A robot drives up to a charging dock, whose sprung contacts press on two fixed contacts in its nose. This is one of those two.

- Current: 25 A at 24 V, many dockings a day.
- It sits on an insulating block, whose shallow recess will be cut to suit it.
- An M5 screw comes from behind through a brass sleeve of 8 mm outside diameter. The sleeve ends at the recess's floor and feeds the current; the screw reaches 7 mm further.
- The plastic cover has a window of 34 × 26 mm with 3 mm corners. Its outer face is 13 mm in front of the recess's floor.
- The contact face should be flush with the cover and show no screw.
- It must not turn, or touch the window's edge.
- Dry air, some dust. 600 a year.

Current and wear meet at one face, so the pad is solid copper with nickel plating against tarnish.

The window sets the outline. At 32 × 24 mm there is 1 mm of air on every side, and corners of 3.5 mm follow the window's. A thickness of 13 mm brings the face flush with the cover. The rectangular outline keeps the pad from turning in its recess.

The M5 thread is blind, so the contact face stays whole. It is 8.4 mm deep for a screw that reaches 7 mm, and the drill stops at 10.2 mm, which leaves 2.8 mm of copper in front. Tightening the screw pulls the pad's back onto the brass sleeve, and that joint carries the current.

It is milled from bar in two set-ups: outline and face, then the thread.

The part in build123d (millimetres):

```python
"""Charging pad."""

from build123d import *

PAD = (32, 24, 13)
PAD_THREAD = 8.4
CUT = Mode.SUBTRACT


def rods(d, start, end, points=((0, 0),), plane=Plane.XY, mode=Mode.ADD):
    """Cylinders square to a plane, from start to end along its normal."""
    with Locations(*[plane.location * Pos(*p, (start + end) / 2) for p in points]):
        Cylinder(d / 2, abs(end - start), mode=mode)


def holes(d, start, end, points=((0, 0),), plane=Plane.XY):
    rods(d, start, end, points, plane, CUT)


def slab(size, radius, start, end, points=((0, 0),), plane=Plane.XY, mode=Mode.ADD):
    """Rounded rectangles, or slots, extruded from start to end along a plane's normal."""
    with BuildSketch(plane.offset(start)) as outline:
        with Locations(*points):
            SlotOverall(max(size), min(size), 90 * (size[1] > size[0])) if 2 * radius >= min(size) else RectangleRounded(*size, radius)
    extrude(outline.sketch, end - start, dir=plane.z_dir, mode=mode)


with BuildPart() as p:
    slab(PAD[:2], 3.5, 0, PAD[2])
    holes(5, 0, PAD_THREAD)
    holes(4.2, 0, PAD_THREAD + 1.8)

result = p.part
```
